This part carries everything on an 80 g toy quadcopter and guards its propellers from the side. Origin: midway between the rotors, x forward, z from the ground.

- Motors: 8.5 mm cans at (±47, ±48.5), shoulders at z 30.7; 0.31 N lift each.
- Propellers: 56 mm, at z 37.3.
- Lower shell: joins at z 27; screws at (34, ±7), (−28.5, ±9) and 7.4 mm outboard of each motor, 55° from x.
- Circuit board: top at z 29.2; screws at (12.5, ±13), (−22.5, 0); its tail, with the charge socket beneath, ends at x −41.6.
- Canopy: bosses seat at z 32.8, (38.5, 0), (4.3, ±12.6).
- Cage tabs: 4.8 mm wide, radii 31.9 to 34.4, hooking outward under z 31.35; at 45, 206, 342° (front), 125, 165, 305, 345° (rear), from outboard x toward outboard y.
- Aiming light: 6 × 10.5 mm barrel along z 27, from x 38.3.
- Screws: 1.4 × 5 mm, thread-forming.
- Survives 1 m drops; fits 200 × 190 mm.
- 100,000 a year.

Motors, board, canopy and cages all need true positions on one light body that bends in a crash. That points to a single injection moulding in PP, with walls mostly 0.8 mm.

Each arm is a channel open below. It widens from 7.6 mm at the motor to 15 mm at the body, where the bending is greatest, and leaves room for the motor's leads. The can presses up between three flats set at 8.41 mm, 0.09 mm under its diameter, until it meets the shoulder.

Each ring is also an open channel, 30.8 mm in inner radius, so it stands 2.8 mm outside the blade tips in plan. The arm and two 2.2 mm spokes, 120° apart, tie it to the motor's cap, and it also runs into the deck's edge. Bumpers reach 6.5 mm beyond the rings lengthwise and take the first knock from ahead or behind. Overall that makes 179 × 169 mm.

The cage hooks catch under the open lower edge of each socket's outer wall. No undercut is needed, and the mould opens straight up and down.

CAD program (CadQuery, mm):

```python
"""Frame."""

import math
import cadquery as cq

SEAM = 27  # frame on lower shell
DECK = 34.5  # top of the rings and the deck
PP_WALL = 0.8
SOFFIT = DECK - PP_WALL
DRAFT = 1
PLAY = 0.1  # a side, between mouldings
SCREW_L = 5
PILOT, CLEAR, BOSS_D, WELL_D = 1.1, 1.7, 3, 3.3
BODY_SCREWS = [(34, 7), (34, -7), (-28.5, 9), (-28.5, -9)]
CANOPY_SCREWS = [(38.5, 0), (4.3, 12.6), (4.3, -12.6)]  # the rear two are reached through holes in the board
BOARD_SCREWS = [(12.5, 13), (12.5, -13), (-22.5, 0)]
CANOPY_SEAT = 32.8  # the canopy's bosses stand in cups of the deck
ROTOR_X, ROTOR_Y = 47, 48.5
ARM_ANGLE = 55  # each arm's way out from the body, from X
MOTOR_D = 8.5
MOTOR_TOP = 30.7
MOTOR_GRIP = 8.41  # between the three flats of a cap's bore
RING_IN, RING_OUT, RING_LOW, RING_SKIRT, RING_DRAFT = 30.8, 36.1, 32.5, 0.8, 3
SLOT_IN, SLOT_OUT = 32.5, 34.5
FRONT_SLOTS = [(2, 32), (57, 88), (92, 126), (142, 178), (276, 306)]
REAR_SLOTS = [(2, 30), (57, 88), (92, 118), (132, 158), (282, 298), (312, 338)]
CREST_SPAN, CREST_H, CREST_RAMP = 22, 1.4, 1.1  # four low walls on the inner rim, with sloping ends
BUMPER = [(14.5, 32.8), (27.3, 30.6), (43, 13.3), (35.2, -6.5)]  # outer edge, from the rotor's axis
BAR_W, BAR_CORNER, EDGE_R = 2, 2.8, 0.7
SPOKE_W, SPOKE_H, SPOKE_KNEE, SPOKE_LOW = 2.2, 1.6, 17, 27.4
SPOKE_FLARE = [(28, SPOKE_W), (29.8, 2.9), (RING_IN + 0.5, 5)]  # radius and width, where a spoke blends into the ring
SPOKE_ANGLES = (ARM_ANGLE + 60, ARM_ANGLE - 60)
STRUT_GAP = (196, 211.5, 225)  # the rear ring's last slot opens here, where its outer rim turns off into the strut
STRUT = [(-12.9, 38.2), (-16.5, 30), (-1.4, 22.6), (24, 22.6)]  # outer edge of strut and side rail
STRUT_LOW = 32
CAP = [(6.4, SEAM), (6.4, 28, 0.4), (5.85, 28), (5.75, 31.2, 0.9), (4.65, 31.2), (4.6, 32.7, 0.8), (3.1, 32.7), (3, 33.9, 0.5)]  # radius, height, round
CAP_HOLE = 4.4
EAR_R, EAR_D, EAR_LOW, EAR_TOP = 7.4, 2.8, 25, 30.2
ARM = [(3, 3.8, 2.1, 30.1), (46, 7.5, 5, 33.9)]  # from the pod: distance, half width at the seam and on top, height
ARM_RIDGE = [(13, 0.3, 0.06), (RING_IN + 0.5, 2.9, 0.45)]  # a low gable on top: distance, half width, height
SEAM_LINE = [(50.5, 5.5), (44, 11.5), (29, 18.5), (24, 21), (-5, 21), (-24, 16.5), (-33, 11.5), (-43, 7.2)]
DECK_LINE = [(51, 6), (47, 12.6), (30, 19.5), (23, 21.6), (-5, 21.6), (-17, 18.8), (-22.9, 25.9), (-25.5, 20.5), (-36, 15.5), (-47, 12.6), (-49.6, 10.3), (-52.6, 2), (-50.6, 0.9)]
DECK_WINDOW = [(33, 3.5), (27, 13), (16, 13), (16, 9.5), (1, 9.5), (1, 14), (-20, 13)]
TAIL_OPENING = [(-25, 6), (-36.5, 5)]
TAIL_WINDOW = [(-44, -4.9), (-44, 4.9), (-49.7, 0)]  # takes the tip of a backing plate that lies under the canopy
SILL_IN = 31.9
REAR_TABS = (-20, 20, 160, 200)  # from a line through the rotor's axis, square to the arm
FRONT_TABS = (45, 206, 342)
TAB_SPAN = 8
LUG_LOW = 31.35
TAB_W = 4.8
BOARD_Z, BOARD_T = 28.4, 0.8
TONGUE_END = -41.6
AIM_D, AIM_X, AIM_L, AIM_PORT = 6, 38.3, 10.5, 4  # aiming light, on the seam in the nose
AIM_CRADLES = (41.9, 45)


def slope(angle):
    return math.tan(math.radians(angle))


def polar(radius, angle):
    return radius * math.cos(math.radians(angle)), radius * math.sin(math.radians(angle))


def both_sides(half):
    """A whole outline from its left half, which runs from the front to the rear."""
    return [*half, *((x, -y) for x, y in reversed(half))]


def rectangle(x0, x1, y0, y1):
    return [(x0, y0), (x1, y0), (x1, y1), (x0, y1)]


def inset(outline, by):
    """The outline with its edges moved inward."""
    sides = list(zip(outline, [*outline[1:], outline[0]]))
    turn = math.copysign(1, sum(a[0] * b[1] - b[0] * a[1] for a, b in sides))
    lines = []
    for a, b in sides:
        nx, ny = turn * (a[1] - b[1]) / math.dist(a, b), turn * (b[0] - a[0]) / math.dist(a, b)
        lines.append((nx, ny, nx * a[0] + ny * a[1] + by))
    return [((c * e - f * b) / (a * e - d * b), (a * f - d * c) / (a * e - d * b)) for (a, b, c), (d, e, f) in zip([lines[-1], *lines], lines)]


def strip(edge, width):
    """The outline of a bar of that width, to the left of an open line."""
    ways = [(cq.Vector(*b) - cq.Vector(*a)).normalized() for a, b in zip(edge, edge[1:])]
    left = [cq.Vector(-way.y, way.x) for way in (ways[0], ways[-1])]
    mitres = [cq.Vector(-(a + b).y, (a + b).x) * (1 / (1 + a.dot(b))) for a, b in zip(ways, ways[1:])]
    return [*edge, *((x + n.x * width, y + n.y * width) for (x, y), n in reversed(list(zip(edge, [left[0], *mitres, left[1]]))))]


def group(shapes):
    """Several solids on one stack."""
    return cq.Workplane("XY").newObject([solid for shape in shapes for solid in shape.solids().vals()])


def spin(shape, angle):
    return shape.rotate((0, 0, 0), (0, 0, 1), angle)


def rounded(outline, corners):
    """A sketch of the outline, with the corners (x, y, radius) rounded."""
    sketch = cq.Sketch().polygon([*outline, outline[0]])
    for x, y, radius in corners:
        sketch = sketch.reset().vertices(cq.selectors.NearestToPointSelector((x, y, 0))).fillet(radius)
    return sketch.reset()


def between(sections, plane="XY"):
    """A straight-sided solid through outlines, each with its level."""
    wires = [cq.Workplane(plane).workplane(offset=level).polyline(outline).close().val() for outline, level in sections]
    return cq.Workplane(obj=cq.Solid.makeLoft(wires, True))


def prism(outline, z0, z1, draft=0, plane="XY"):
    """The outline at z0, drawn in by the draft toward z1."""
    if draft:
        return between([(outline, z0), (inset(outline, abs(z1 - z0) * slope(draft)), z1)], plane)
    return cq.Workplane(plane).workplane(offset=min(z0, z1)).polyline(outline).close().extrude(abs(z1 - z0))


def turned(profile, start=0, end=360):
    """A profile of (radius, height) turned about Z between two angles; a third size rounds that corner."""
    section = rounded([corner[:2] for corner in profile], [corner for corner in profile if len(corner) == 3])
    return spin(cq.Workplane("XZ").placeSketch(section).revolve(end - start, (0, 0, 0), (0, 1, 0)), start)


def post(at, d, z0, z1, draft=DRAFT):
    """A round boss or core pin, d across at z0 and thinner by the draft toward z1."""
    return turned([(0, z0), (d / 2, z0), (d / 2 - abs(z1 - z0) * slope(draft), z1), (0, z1)]).translate((*at, 0))


def three_flats(d, z0, z1, lead):
    """The room between three flats round a circle of d; at z0 they stand back by the lead."""
    triangle = lambda across: [polar(across, angle) for angle in (0, 120, 240)]
    return between([(triangle(d + 2 * lead), z0), (triangle(d), z0 + 2 * lead)]).union(prism(triangle(d), z0 + 2 * lead, z1))


def rod(y, z, d, x0, x1):
    """A cylinder along X."""
    return cq.Workplane("YZ", origin=(x0, y, z)).circle(d / 2).extrude(x1 - x0)


def four(front, rear=None):
    """Shapes drawn about a rotor's axis, with X and Y pointing outward, at the four corners."""
    at = (ROTOR_X, ROTOR_Y, 0)
    left = [front.translate(at), (rear or front).translate(at).mirror("YZ")]
    return group([*left, *(shape.mirror("XZ") for shape in left)])


def pair(shape):
    return group([shape, shape.mirror("XZ")])


ARM_WAY = cq.Plane(origin=(0, 0, 0), xDir=(*polar(1, ARM_ANGLE + 270), 0), normal=(*polar(1, ARM_ANGLE + 180), 0))  # sections of an arm, from the pod inward
EAR = polar(EAR_R, ARM_ANGLE)


def arm_half_width(distance):
    (near, narrow, *_), (far, wide, *_) = ARM
    return narrow + (wide - narrow) * (distance - near) / (far - near)


def arm_body(wall=0):
    """The top of an arm; with a wall, the channel in it, which is open below."""
    sections = []
    for distance, low, high, top in ARM:
        lean = (low - high) / (top - SEAM)
        side, foot = wall * math.hypot(1, lean), SEAM - (wall > 0)
        half = [(low - side + lean * (SEAM - foot), foot), (high - side + lean * wall, top - wall)]
        sections.append(([*half, *((-y, z) for y, z in reversed(half))], distance))
    arm = between(sections, ARM_WAY)
    if wall:
        return arm
    return arm.edges().filter(lambda e: e.Length() > 20 and e.Center().z > SEAM + 1).fillet(EDGE_R)


def bowl(low, high):
    """The cone of the ring's inner face."""
    return turned([(0, low), *((RING_IN + (z - RING_LOW) * slope(RING_DRAFT), z) for z in (low, high)), (0, high)])


def motor_seat():
    """The room in a cap: the can presses in between three flats, up to its shoulder."""
    bore = MOTOR_D / 2 + PLAY
    return turned([(0, SEAM), (bore + 0.15, SEAM), (bore, SEAM + 0.5), (bore, MOTOR_TOP - 0.5), (bore - 0.5, MOTOR_TOP),
                   (3.6, MOTOR_TOP), (3.5, 31.7), (CAP_HOLE / 2 + 0.1, 31.7), (CAP_HOLE / 2, DECK), (0, DECK)]).intersect(three_flats(MOTOR_GRIP, SEAM, DECK, 0.45))


def ring_slot(start, end):
    middle, width = (SLOT_IN + SLOT_OUT) / 2, SLOT_OUT - SLOT_IN
    cap = math.degrees(width / 2 / middle)
    first, last = start + cap, end - cap

    def tip(angle, way):
        (x, y), (dx, dy) = polar(middle, angle), polar(width / 2, angle + way)
        return x + dx, y + dy

    return (
        cq.Workplane("XY")
        .workplane(offset=LUG_LOW - 1)
        .moveTo(*polar(SLOT_OUT, first))
        .threePointArc(polar(SLOT_OUT, (first + last) / 2), polar(SLOT_OUT, last))
        .threePointArc(tip(last, 90), polar(SLOT_IN, last))
        .threePointArc(polar(SLOT_IN, (first + last) / 2), polar(SLOT_IN, first))
        .threePointArc(tip(first, -90), polar(SLOT_OUT, first))
        .close()
        .extrude(DECK - LUG_LOW + 1.5)
    )


def bar(edge, low, width=BAR_W):
    """A bumper or strut: flush with the deck, its corners and top edges rounded."""
    outline = strip(edge, width)
    corners = []
    for k in range(1, len(edge) - 1):
        left_turn = (cq.Vector(*edge[k]) - cq.Vector(*edge[k - 1])).cross(cq.Vector(*edge[k + 1]) - cq.Vector(*edge[k])).z > 0
        for corner, outer in ((outline[k], left_turn), (outline[-1 - k], not left_turn)):
            corners.append((*corner, BAR_CORNER if outer else BAR_CORNER - width))
    return (
        cq.Workplane("XY")
        .workplane(offset=low)
        .placeSketch(rounded(outline, corners))
        .extrude(DECK - low)
        .edges(">Z")
        .filter(lambda e: e.geomType() == "CIRCLE" or e.Length() > 2 * width)
        .fillet(EDGE_R)
    )


def spoke_line():
    """Radius, underside and width, from the pod out to the ring."""
    knee, (end, _) = SPOKE_LOW + 0.2, SPOKE_FLARE[-1]
    rise = (RING_LOW - SPOKE_LOW) / (end - SPOKE_KNEE)
    return [(5.5, SPOKE_LOW, SPOKE_W), (SPOKE_KNEE, knee, SPOKE_W), *((radius, knee + rise * (radius - SPOKE_KNEE), width) for radius, width in SPOKE_FLARE)]


def spoke(angle):
    return spin(between([(rectangle(-width / 2, width / 2, z, z + SPOKE_H), radius) for radius, z, width in spoke_line()], "YZ"), angle)


def crest(angle):
    half, top = RING_IN * math.sin(math.radians(CREST_SPAN / 2)), DECK + CREST_H
    ends = [(-half, SOFFIT), (half, SOFFIT), (half, DECK), (half - CREST_RAMP, top), (CREST_RAMP - half, top), (-half, DECK)]
    wall = turned([(RING_IN + 0.12, SOFFIT), (RING_IN + 0.9, SOFFIT), (RING_IN + 0.8, top), (RING_IN + 0.22, top)], angle - CREST_SPAN, angle + CREST_SPAN)
    return wall.intersect(spin(prism(ends, 0, RING_OUT, plane="YZ"), angle))


def tab_socket(angle):
    """A box under the ring; the hook catches under its outer wall, which reaches further down."""
    inner, outer = RING_IN + RING_SKIRT - 0.2, RING_OUT - 0.6
    return turned([(inner, RING_LOW), (SLOT_OUT, RING_LOW), (SLOT_OUT, LUG_LOW), (outer, LUG_LOW), (outer, SOFFIT + 0.2), (inner, SOFFIT + 0.2)], angle - TAB_SPAN * 0.75, angle + TAB_SPAN * 0.75)


def tab_room(angle):
    """The tab fills it, so that the cage can neither turn nor draw its foot in."""
    half = TAB_W / 2 + PLAY
    room = turned(rectangle(SILL_IN - PLAY, SLOT_OUT, LUG_LOW - 1, DECK + 0.5), angle - TAB_SPAN, angle + TAB_SPAN)
    return room.intersect(spin(prism(rectangle(0, RING_OUT, -half, half), SEAM, DECK + 1), angle))


def arm_ridge():
    (near, *_, low), (far, *_, high) = ARM
    sections = []
    for distance, half, rise in ARM_RIDGE:
        top = low + (high - low) * (distance - near) / (far - near)
        sections.append(([(-half, top - 0.3), (half, top - 0.3), (half, top + 0.02), (0, top + rise), (-half, top + 0.02)], distance))
    return between(sections, ARM_WAY)


def saddle(wall=0):
    """Carries the ring over the arm; with a wall, the room in it."""
    sections, foot, lean = [], SEAM - (wall > 0), -0.1 if wall else 0.1
    for distance in (RING_IN - 3, ARM[1][0]):
        half = arm_half_width(distance) - wall
        sections.append(([(-half, foot), (half, foot), (half + lean, SOFFIT), (-half - lean, SOFFIT)], distance))
    return between(sections, ARM_WAY)


def guard(front):
    """One corner of the frame: ring, bumper, spokes, motor cap and arm."""
    tabs = FRONT_TABS if front else [ARM_ANGLE + 90 + turn for turn in REAR_TABS]
    corner = (
        turned([(RING_IN, RING_LOW), (RING_OUT, RING_LOW), (RING_OUT, DECK, EDGE_R), (RING_IN + (DECK - RING_LOW) * slope(RING_DRAFT), DECK, EDGE_R)])
        .union(bar(BUMPER[::-1], RING_LOW))
        .cut(turned(rectangle(RING_IN + RING_SKIRT, RING_OUT - RING_SKIRT, RING_LOW - 1, SOFFIT)))
        .union(group([tab_socket(angle) for angle in tabs]))
        .cut(group([tab_room(angle) for angle in tabs]))
        .union(group([crest(angle) for angle in range(0, 360, 90)]))
        .cut(group([ring_slot(start, end) for start, end in (FRONT_SLOTS if front else REAR_SLOTS)]))
    )
    if not front:
        corner = corner.cut(ring_slot(STRUT_GAP[0], STRUT_GAP[2]))
        corner = corner.cut(turned(rectangle(SLOT_IN + 0.5, RING_OUT + 1, RING_LOW - 1, DECK + 1), STRUT_GAP[1], STRUT_GAP[2] - 1.7))
    return (
        corner.union(group([spoke(angle) for angle in SPOKE_ANGLES]))
        .union(turned([(0, SEAM), *CAP, (0, CAP[-1][1])]))
        .union(arm_body())
        .union(arm_ridge())
        .union(saddle().cut(bowl(SEAM - 1, DECK)))
        .union(turned([(0, SEAM), (EAR_D / 2, SEAM), (EAR_D / 2 - 0.03, EAR_TOP, 0.5), (0, EAR_TOP)]).translate((*EAR, 0)))
        .union(post(EAR, EAR_D, SEAM, EAR_LOW, 0.5))
        .union(spin(prism(rectangle(5, EAR_R, -1.1, 1.1), SEAM, EAR_TOP - 0.15, DRAFT), ARM_ANGLE))
        .cut(post(EAR, PILOT, EAR_LOW, EAR_TOP - PP_WALL, 0))
        .cut(arm_body(PP_WALL).cut(post((0, 0), MOTOR_D + 2 * PP_WALL, SEAM - 2, DECK, -DRAFT)))
        .cut(saddle(PP_WALL + 0.1).cut(post((0, 0), 2 * (RING_IN + PP_WALL - 0.1), SEAM - 1, DECK, -RING_DRAFT)))
        .cut(motor_seat())
    )


def deck_body(wall=0):
    """The body's upper tray; with a wall, the room in it."""
    if wall:
        return prism(inset(both_sides(SEAM_LINE), wall - 0.02), SEAM - 1, SOFFIT, 0.6)
    return prism(both_sides(SEAM_LINE), SEAM, SOFFIT, -0.6)


def aim_cradle(low, high, places=AIM_CRADLES):
    """Ribs that carry the aiming light."""
    return group([prism(rectangle(x, x + 1, -4.2, 4.2), low, high, 0.6) for x in places])


def aim_seat():
    """The light lies between the lower shell's nose and a rib of that shell behind it; its beam and its leads pass on."""
    return rod(0, SEAM, AIM_D + PLAY, AIM_X - PLAY, AIM_X + AIM_L + PLAY).union(rod(0, SEAM, AIM_PORT, AIM_X - 2, SEAM_LINE[0][0] + 2))


def make_frame():
    frame = (
        prism(both_sides(DECK_LINE), SOFFIT, DECK)
        .union(deck_body())
        .union(four(guard(True), guard(False)))
        .union(pair(bar(STRUT[::-1], STRUT_LOW)))
        .cut(deck_body(PP_WALL))
        .cut(four(arm_body(PP_WALL).cut(post((0, 0), 2 * SPOKE_KNEE, SEAM - 2, DECK, 0))))  # the motor leads pass into the body
        .cut(group([prism(window, SOFFIT - 0.1, DECK + 1) for window in (both_sides(DECK_WINDOW), both_sides(TAIL_OPENING), TAIL_WINDOW)]))
    )
    for spots, foot in ((BODY_SCREWS, SEAM), (BOARD_SCREWS, BOARD_Z + BOARD_T)):
        frame = frame.union(group([post(at, BOSS_D, foot, SOFFIT, -0.6) for at in spots]))
        frame = frame.cut(group([post(at, PILOT, foot, min(foot + SCREW_L, SOFFIT + 0.2), 0) for at in spots]))
    return (
        frame.union(post((TONGUE_END + 2.3, 0), 1.8, BOARD_Z + BOARD_T + PLAY, SOFFIT, -DRAFT))  # backs the board over the charge socket
        .union(group([post(at, WELL_D + 2 * PP_WALL, CANOPY_SEAT - PP_WALL, DECK, 0) for at in CANOPY_SCREWS]))
        .cut(group([post(at, WELL_D, CANOPY_SEAT, DECK + 1, -3) for at in CANOPY_SCREWS]))
        .cut(group([post(at, CLEAR, SEAM + 3, DECK, 0) for at in CANOPY_SCREWS]))
        .union(aim_cradle(SOFFIT, SEAM))
        .cut(aim_seat())
    )


result = make_frame()
```
